We need the visible upper half of the guide that a toy snake's tongue slides in. The lower half is a flat-topped ridge in the ABS mouth liner.

Datum: the tongue's axis, which lies in the ridge's top face, with z = 0 at the rear face of the liner's rear wall and forward positive.

- Ridge: 6.6 mm wide up to z = 13.5, narrowing to 4.6 mm at z = 22. Its sides have 1° of draft.
- Rear wall: 1.1 mm thick, with a slot 6.8 mm wide above the axis.
- Tongue, fully out: shank 3.8 × 2.2 mm up to z = 12.3, then a stem 2.4 × 1.8 mm. It slides back about 6 mm, 1.4 times a second.

The tongue rubs with about 0.3 N; the liner takes most of any pull on it. Children see and touch this part. Keep whatever fixes it away from the sliding tongue. 300,000 a year.

The sheath mainly guides and covers, so it is moulded in ABS, which glues well to the ABS liner. It parts at its flat side.

The outside is a half round of 3.3 mm radius that tapers to 2.3 mm at the nose, matching the ridge. Three rounded rings shape the nose.

Inside is the upper half of the tongue's channel. At the rear it is 4.1 mm wide and 1.25 mm deep, which leaves 0.15 mm round the shank. From z = 12.8 it narrows to 2.8 × 1.15 mm for the stem. At least 0.8 mm of wall remains at the channel's corners.

Glue on the flat joint could creep into the channel. Two skirts therefore reach 2.5 mm down the ridge's outer sides and take the glue there. They are 6.4 mm long and about 1 mm thick, with less than 0.1 mm of gap for the glue. They begin at z = 1.2, just ahead of the rear wall, so the wall stops the sheath from being pushed back.

The model, in CadQuery:

```python
"""Sheath. The upper half of the tube that the tongue slides in.

z runs forward along the tongue's axis and y points up. The rear face of the liner's rear wall
is at z = -29.5 here, so add 29.5 mm to get the brief's z.
"""

import cadquery as cq

PLATE = 1.2  # how far the skirts rise above the flat joint, where they meet the half round
LINER = 1  # its wall
LINER_BACK = -29.5  # along the mouth
TONGUE_W = 2.4
TONGUE_T = 1.8
SHEATH_END, SHEATH_STEP, SHEATH_R, SHEATH_NOSE = -7.5, -17, 3.3, 2.3
SKIRT_L, SKIRT_H = 6.4, 2.5  # the sheath is glued by these, clear of the tongue
SHANK_W, SHANK_H, SHANK_PLAY, OVERRUN = 3.8, 2.2, 0.15, 0.3


def tongue_way():
    """The channels for the tongue's shank and stem, about its axis."""
    return (
        cq.Workplane("XY", origin=(0, 0, SHEATH_STEP + OVERRUN))
        .box(TONGUE_W + 0.4, TONGUE_T + 0.5, 15, centered=(True, True, False))
        .edges("|Z")
        .fillet(0.9)
        .faces("<Z")
        .workplane(origin=(0, 0, 0))
        .rect(SHANK_W + 2 * SHANK_PLAY, SHANK_H + 2 * SHANK_PLAY)
        .extrude(20)
    )


profile = (
    cq.Sketch()
    .polygon([
        (0, LINER_BACK),
        (SHEATH_R, LINER_BACK),
        (SHEATH_R, SHEATH_STEP + 1),
        (SHEATH_NOSE, SHEATH_END),
        (0, SHEATH_END),
        (0, LINER_BACK),
    ])
    .push([(SHEATH_NOSE + 0.3 * k - 0.4, SHEATH_END - 0.7 - 2.6 * k) for k in range(3)])
    .circle(0.7)
    .reset()
    .clean()
)
sheath = cq.Workplane("XZ").placeSketch(profile).revolve(180, (0, 0, 0), (0, 1, 0))

# skirts astride the ridge, which stop on the liner's rear wall
skirt_plane = cq.Workplane("XY", origin=(0, 0, LINER_BACK + LINER + 0.2))
skirts = (
    skirt_plane.moveTo(0, (PLATE - SKIRT_H) / 2)
    .rect(2 * (SHEATH_R + LINER + 0.1), PLATE + SKIRT_H)
    .extrude(SKIRT_L)
)
gap = (
    cq.Workplane("XY", origin=(0, 0, LINER_BACK + LINER + 0.2))
    .moveTo(0, -SKIRT_H / 2)
    .rect(2 * SHEATH_R + 0.16, SKIRT_H)
    .extrude(SKIRT_L)
)

result = sheath.union(skirts.cut(gap)).cut(tongue_way())
```
